A quadcopter's video antenna needs a holder at the tail. It should lean back about 25 degrees, clear of the battery.

Measure from the craft's centre, with the frame plate's top as z = 0 and +y to the tail. The plate ends at y = 31.5. There is an M2 screw point through the plate at (0, 24.7), and a 3.5 mm post with an M2 thread whose top is at (0, 47.3), z = 0. The guard's tail hangs from that post.

The antenna has a stem 3.2 mm across, of which 12 mm goes into the holder, and a 16 mm head. Its cable ends in a straight plug, also 3.2 mm across, and has to pass through to the electronics under the plate. A capacitor there, 6.3 mm across, lies crosswise against the underside of the 3 mm plate and reaches back to y = 32.9.

The antenna weighs 2.6 g, so 1.3 N in a 50 g stop. Customers replace it when it breaks. We need 1,000 holders a year.

The sloping cable way decides the process: a long inclined bore through a small part is easy to print and awkward to mould. PA12 from powder also bends in a knock.

A 2 mm sole spans both screw points and so carries the guard's tail post beyond the plate. From it a tapered mast rises to a collar at y = 42.5, z = 9.7, leaning back 24 degrees.

The bore is 3.5 mm, so stem, cable and plug pass freely. Only the top 3 mm is narrower, at 3.12 mm, to grip the 3.2 mm stem; the plug is pushed through it. A slit 0.8 mm wide and 5 mm long splits the collar, long enough for a cable tie to draw the nylon jaws shut. Cutting the tie frees the antenna.

Below the sole a 6.4 mm deep keel carries the bore on past the plate. It starts at y = 33.2, just behind the capacitor.

The lean and the collar's place let a new antenna's plug get past the capacitor once that is fitted. The bore's axis passes 5.25 mm from the capacitor's centre, and the two need 1.6 + 3.15 = 4.75 mm, so the plug clears the capacitor by 0.5 mm. With a lean of 26 degrees and the collar at y = 41.7, the axis would pass at 3.8 mm and the plug would be 0.9 mm short of room. The keel's rear face, at y = 41.5, leaves 1.4 mm behind the bore.

The part in CadQuery (millimetres):

```python
"""Tail mount."""

import cadquery as cq

UNDER_Z = 23.5
PLATE_T = 3
DECK_Z = UNDER_Z + PLATE_T
INNER_POST = 24.7
TAIL_Y = 47.3
M2_CLEAR = 2.2
MOUNT_T = 2
RIB = 0.4  # rise of the ribs across the ramp at the mast's front
MAST_Y, MAST_Z, MAST_LEAN, STEM_D, COLLAR_D, COLLAR_H = 42.5, DECK_Z + 9.7, 24, 3.2, 5.6, 3  # place and lean take the antenna's plug past the capacitor
STEM_IN = 12
SLIT_W, SLIT_L = 0.8, 5  # long enough for the cable tie to close jaws of nylon
COLLAR_GRIP, STEM_WAY = 0.08, 3.5  # only the slit collar grips the stem; the coax and its straight plug pass down the same bore
MAST = cq.Location((0, MAST_Y, MAST_Z), (-MAST_LEAN, 0, 0))


def both_sides(half):
    """A half outline (x, y) and its mirror image."""
    return half + [(-x, y) for x, y in reversed(half) if x]


def ribbed(foot, head):
    """Corners (y, z) of a ramp that climbs in ribs."""
    count = round((head[1] - foot[1]) / RIB)
    run, rise = (head[0] - foot[0]) / count, (head[1] - foot[1]) / count
    return [(foot[0] + run * (k + tread), foot[1] + rise * k) for k in range(count) for tread in (0, 1)] + [head]


def make_tail_mount():
    mast = cq.Workplane(cq.Plane(cq.Location((0, 0, -DECK_Z)) * MAST))
    collar_foot = mast.workplane(offset=-COLLAR_H)

    sole = (
        cq.Workplane("XY")
        .polyline(both_sides([(0, INNER_POST - 3.6), (5.5, 28), (2.3, TAIL_Y + 2.6)]))
        .close()
        .extrude(MOUNT_T)
        .edges("|Z and <Y").fillet(2.6)
        .edges("|Z and >Y").fillet(2.2)
        .edges("|Z and (<X or >X)").fillet(0.5)
    )
    ramp = (
        cq.Workplane("XY", origin=(0, 0, MOUNT_T))
        .polyline(both_sides([(3.2, 27.8), (4.6, 30.5), (3.3, 40.5), (1.8, 43.2)]))
        .close()
        .copyWorkplane(collar_foot)
        .polyline(both_sides([(2, -3.3), (3.3, -1.6), (3.3, 1.6), (1.8, 3.1)]))
        .close()
        .loft(ruled=True)
    )
    ribs = (
        cq.Workplane("YZ")
        .polyline(ribbed((28.1, MOUNT_T + 0.3), (37, 7.8)) + [(37, 9), (28.1, 9)])
        .close()
        .extrude(COLLAR_D, both=True)
    )
    keel = (
        cq.Workplane("YZ")
        .polyline([(33.2, 0), (33.2, -6.4), (41.5, -6.4), (41.5, 0)])
        .close()
        .extrude(3.1, both=True)
        .edges("|X and <Y and <Z").fillet(4)
    )
    holes = (
        cq.Workplane("XY")
        .pushPoints([(0, INNER_POST), (0, TAIL_Y)])
        .circle(M2_CLEAR / 2)
        .extrude(MOUNT_T)
    )
    return (
        sole.union(ramp)
        .cut(ribs)
        .union(keel)
        .union(mast.circle(COLLAR_D / 2).extrude(-(COLLAR_H + 1)))
        .cut(mast.circle((STEM_D - COLLAR_GRIP) / 2).extrude(-COLLAR_H))
        .cut(collar_foot.circle(STEM_WAY / 2).extrude(-2 * STEM_IN))
        .cut(mast.rect(2 * COLLAR_D, SLIT_W).extrude(-SLIT_L))
        .cut(holes)
    )


result = make_tail_mount()
```
